Two pins like this carry an oven door; each is fixed in a steel hinge leaf and turns in a bronze bush.

Take the leaf's face against the door as zero. The leaf is 5 mm thick with a reamed 10 mm hole, and the door's edge covers that hole once the leaf is bolted on. The bush has an 8 mm bore and is 8 mm long. It begins at 5 mm on the lower hinge and at 6 mm on the upper, where 1 mm of play is left. Beyond the bush there is room up to 20 mm.

The door's weight passes from leaf to bush flange, not through the pin. The pin takes the side load: about 35 N in normal use, and up to 490 N when the open door is pushed against its stop. The pin must not work loose or fall out over the door's life, and no one will grease it. Warm indoor air.

A stepped pin answers the question of falling out. Its 10.03 mm head is pressed into the leaf's 10 mm hole. Even if the press fit slackened, the head is shut in: the door covers one side, and the bush's 8 mm bore is too small on the other.

The journal is 7.95 mm, a running fit in the bush. At the upper hinge the side load acts about 5.3 mm from the head: 490 × 5.3 / 49 = 53 MPa, far below yield for 303 stainless. That steel turns well and needs no plating, which would upset both fits. Head and journal are turned in one chucking, so they run true to each other.

The head ends at 4.7 mm, 0.3 mm below the leaf's face, so the leaf and not the pin rubs on the bush. The pin is 16 mm long. It passes right through either bush, and its tapered tip finds the bore.

CAD program (FreeCAD, mm):

```python
"""Hinge pin."""

import FreeCAD as App
import Part
from FreeCAD import Vector

PIN_D = 8
PIN_SEAT = 10
HINGE_T = 5
PIN_TIGHT, PIN_FIT = PIN_SEAT + 0.03, PIN_D - 0.05
HINGE_PIN = [(PIN_TIGHT, 0), (PIN_TIGHT, HINGE_T - 0.8), (PIN_SEAT - 0.4, HINGE_T - 0.3), (PIN_FIT, HINGE_T - 0.3), (PIN_FIT, 15), (PIN_D - 1, 16)]
profile = HINGE_PIN

points = [Vector(0, 0, profile[0][1])]
points += [Vector(d / 2, 0, z) for d, z in profile]
points += [Vector(0, 0, profile[-1][1]), points[0]]

face = Part.Face(Part.makePolygon(points))
solid = face.revolve(Vector(0, 0, 0), Vector(0, 0, 1), 360)

result = solid
Part.show(result)
```
